The moving rod of a screw actuator pushes and pulls with up to 610 N and must not turn under 0.57 N m from the screw. From its lower end, which stands in a yoke's 20.1 mm socket 11 mm deep, a 6 mm pin crosses at 5.5 mm. A 10 mm lead screw reaches down inside to 19.5 mm at the inner stop. At the top, 190.5 mm up, a bronze nut with a 19 mm shoulder enters by an 18 mm long M16x1 nose. Just below that shoulder sits a guide slider, whose 3 mm floor has a 19 mm opening with flats 14.15 mm apart, cut out to 16.2 mm round for the nut's nose; the yoke's pin must lie square to the flats. The rod slides through a 20.2 mm bore with an O-ring, in splashes, and its inside must be closed to water. 60 a year.

A tube of 20 mm outside and 15 mm inside clears the screw by 2.5 mm all round, and 15 mm is also the drill size for the M16x1 thread. Even the smallest section, about 41 mm² under the nut's shoulder, sees only 610 / 41 = 15 MPa, so aluminium does; hard anodising gives the O-ring a wear-resistant surface.

The top 3.1 mm is reduced to 18.5 mm with flats 14 mm apart. As the thread is wider than that, two horns remain. They key the rod to the slider, and the nut seats on them metal to metal, with 0.1 mm of float for the slider.

The lower end is bored to 16 mm for 16 mm, so a sealing plug can sit against a shoulder above the pin and still stay below the screw. There the wall is 2 mm, and the pin bears on it with 610 / (2 × 2 × 6) = 25 MPa. The rod is turned, then milled and cross-drilled.

The part in FreeCAD (millimetres):

```python
"""Rod. z = 0 at its lower end."""

import FreeCAD as App
import Part
from FreeCAD import Vector

OVERRUN = 3.5
TUBE_TOP = -13
TUBE_END = -195
CAP_H = 10
ROD_D = 20
CAP_END = TUBE_END - CAP_H
NUT_L = 13
NUT_NOSE = 18
ROD_THREAD = 16
SLIDER_FLOOR = 3
HORN_D, HORN_L, HORN_FLATS = 18.5, SLIDER_FLOOR + 0.1, 14  # the rod's flatted end keys it to the slider, and the nut seats on it metal to metal
ROD_BORE, PLUG_Z, PLUG_L = 15, 10, 6
ROD_Z = TUBE_TOP - OVERRUN - NUT_L  # top of the rod, drawn in; like the tube's and cap's heights, from the motor's face
YOKE_TOP = 37.5
ROD_SEAT_Z = 26.5
ROD_PIN_Z = 32
ROD_PIN_D = 6
ROD_L = ROD_Z - (CAP_END - OVERRUN - 0.5) + YOKE_TOP - ROD_SEAT_Z  # at the inner stop the yoke is 0.5 off the cap


def disc(d, z0, z1):
    """Upright cylinder from z0 to z1."""
    return Part.makeCylinder(d / 2, z1 - z0, Vector(0, 0, z0))


def flatted(d, across, z0, z1):
    slab = Part.makeBox(2 * d, across, z1 - z0, Vector(-d, -across / 2, z0))
    return disc(d, z0, z1).common(slab)


ROD_PIN_UP, ROD_THREAD_L, PLUG_D = ROD_PIN_Z - ROD_SEAT_Z, NUT_NOSE + 2, 16


def cross_hole(d, z, length=60):
    return Part.makeCylinder(d / 2, length, Vector(0, -length / 2, z), Vector(0, 1, 0))


rod = disc(ROD_D, 0, ROD_L - HORN_L)
rod = rod.makeChamfer(0.6, [e for e in rod.Edges if e.CenterOfMass.z < 0.01])
rod = rod.fuse(flatted(HORN_D, HORN_FLATS, ROD_L - HORN_L, ROD_L)).removeSplitter()
rod = rod.cut(disc(ROD_BORE, 0, ROD_L))
rod = rod.cut(disc(ROD_THREAD, ROD_L - ROD_THREAD_L, ROD_L))
rod = rod.cut(disc(PLUG_D, 0, PLUG_Z + PLUG_L))
rod = rod.cut(cross_hole(ROD_PIN_D + 0.05, ROD_PIN_UP))

result = rod.removeSplitter()
Part.show(result)
```
